The vehicle's camera has to tilt 90° up and 90° down, and this part joins it to the tilt drive.

Measure from the drive's side face, along the tilt axis. A stainless shaft sticks out 10 mm. Its first 1 mm is a shoulder 12 across, and the rest is 10 in diameter, with a 4 mm cross hole at 6 mm that runs fore and aft when the camera is level. The face also has a half-circular groove below the axis, of radius 14, 5.4 wide and 3 deep, which should end the travel. The camera is a plain cylinder, 56 across and 260 g. Its axis crosses the tilt axis at 39 mm. Along the camera you have 12 mm ahead of the tilt axis, where a guard begins, and 17 mm behind it, where the cable leaves.

Peak torque is 3 N m. The camera must come out without disturbing the drive, and its housing mustn't be drilled. Sea water to 300 m, 40 a year.

A slit ring grips the camera all round and leaves its housing whole. The bore is 56, and a 5.4 mm slit on the side away from the drive is drawn up by one M4 screw. Slacken it, take off the guard, and the camera slides out. The ring is 20 wide, within the room between guard and cable, and its arms are about 5 mm thick at their thinnest, so they can flex.

Toward the drive the ring becomes a solid block with a 10 mm bore for the shaft, which runs through to the camera. A 4 mm dowel crosses both. At 3 N m it carries 300 N at each side of the shaft, which is little.

A second dowel, pressed in 14 mm below the axis, runs in the groove as the end stop and sees about 215 N. The block's face stands 1 mm off the drive, so nothing rubs.

6061 is milled from a block, its cross holes are reamed in a jig, and it is hard-anodised. A coat 0.05 mm thick closes a hole by about as much, so the shaft's bore and the dowels' holes are first cut that much larger than drawn.

The model, in build123d:

```python
"""Camera ring. About the camera's axis; x along the tilt axis, y up."""

from build123d import *

CASE_X = 25
STOP_R = 14
CAMERA_X = 64
CAMERA_R = 28
RING_W = 20
X, Y, Z = Vector(1, 0, 0), Vector(0, 1, 0), Vector(0, 0, 1)
STANDING = (Align.CENTER, Align.CENTER, Align.MIN)
CUT = Mode.SUBTRACT


def frame(at, z=Z, x=None):
    """A place with its z along one way and, if given, its x along another."""
    return Location(Plane(origin=at, z_dir=z, x_dir=x))


def rod(at, way, d, length, mode=Mode.ADD):
    with Locations(frame(at, way)):
        Cylinder(d / 2, length, align=STANDING, mode=mode)


def bore(at, way, d, depth):
    rod(at, way, d, depth, CUT)


def cone(at, way, d0, d1, length, mode=CUT):
    with Locations(frame(at, way)):
        Cone(d0 / 2, d1 / 2, length, align=STANDING, mode=mode)


def drilled(at, way, d, depth):
    """A blind hole that ends in the drill's point."""
    bore(at, way, d, depth)
    cone(Vector(at) + Vector(way) * depth, way, d, 0, 0.3 * d)


def block(xs, ys, zs, mode=Mode.ADD):
    with Locations((sum(xs) / 2, sum(ys) / 2, sum(zs) / 2)):
        Box(*(abs(b - a) for a, b in (xs, ys, zs)), mode=mode)


def outline(*points):
    """A sketch through corners (x, y) or (x, y, radius)."""
    turn = sum(a[0] * b[1] - b[0] * a[1] for a, b in zip(points, points[1:] + points[:1]))
    with BuildSketch() as sketch:
        Polygon(*[p[:2] for p in (points if turn > 0 else points[::-1])], align=None)
        for p in points:
            if len(p) > 2:
                fillet(sketch.vertices().sort_by_distance((*p[:2], 0))[0], p[2])
    return sketch.sketch


def slab(sketch, start, end, mode=Mode.ADD, plane=Plane.XY):
    extrude(plane.offset(start) * sketch, amount=end - start, dir=plane.z_dir, mode=mode)


back = CASE_X + 1 - CAMERA_X
with BuildPart() as part:
    slab(outline((back, -19), (-18, -34, 12), (16, -34, 20), (34, -10, 5), (44, -10), (44, 10), (34, 10, 5), (16, 34, 20), (-18, 34, 12), (back, 19)), -RING_W / 2, RING_W / 2)
    Hole(CAMERA_R)
    block((0, 45), (-2.7, 2.7), (-RING_W, RING_W), CUT)
    bore((back, 0, 0), X, 10, 12)
    bore((back + 5, 0, -RING_W / 2), Z, 3.98, RING_W)
    drilled((back, -STOP_R, 0), X, 3.98, 8.5)
    bore((39, 0, 0), Y, 4.5, 15)
    bore((39, 0, 0), -Y, 4, 15)  # M4

result = part.part
```
